To keep a pool robot's nose from sinking, each of its two flooded front rollers hides a float that gives at least 1 N of lift, also at 3 m of depth; that makes 24,000 a year. The roller's tube has a 52 mm bore, but fastening studs reach inward to 23.4 from the axis; from the ribs of one end plug to those of the other it is 112.5 long, a hub of about 17.5 stands out 9 from each end, and a 12 mm rod runs through the middle.

The float is a length of closed-cell foam tube, sawn square. Closed cells take up no water and have to keep their size under 0.3 bar.

The outside is 44, so its radius of 22 stays 1.4 clear of the studs. The bore is 17, about half a millimetre under the hubs, so the foam grips them and turns with the roller without glue. The rod passes with 2.5 all round.

At 111.5 long it leaves 0.5 to the ribs at each end. It displaces 0.785 × (44² − 17²) × 111.5 = 0.144 L, or 1.4 N, less the foam's own small weight.

A plain tube has no direction, so it can't be fitted the wrong way round, and it needs no mould.

CAD program (OpenSCAD, mm):

```openscad
// Brush core. It lies along z, the roller's axis, with z as the distance from the robot's middle plane, so the foam starts at 13.5.

$fn = 96;

thin = 2.5;  // from sleeve_in to the end of the roller's tube
sleeve_in = 0.5;
sleeve_out = 135.5;
plug_rib = 10;
core_d = 44;
core_bore = 17;
core_z = [sleeve_in + thin + plug_rib + 0.5, sleeve_out - plug_rib - 0.5];

module core() {
    translate([0, 0, core_z[0]])
        linear_extrude(core_z[1] - core_z[0])
            difference() {
                circle(d = core_d);
                circle(d = core_bore);
            }
}

core();
```
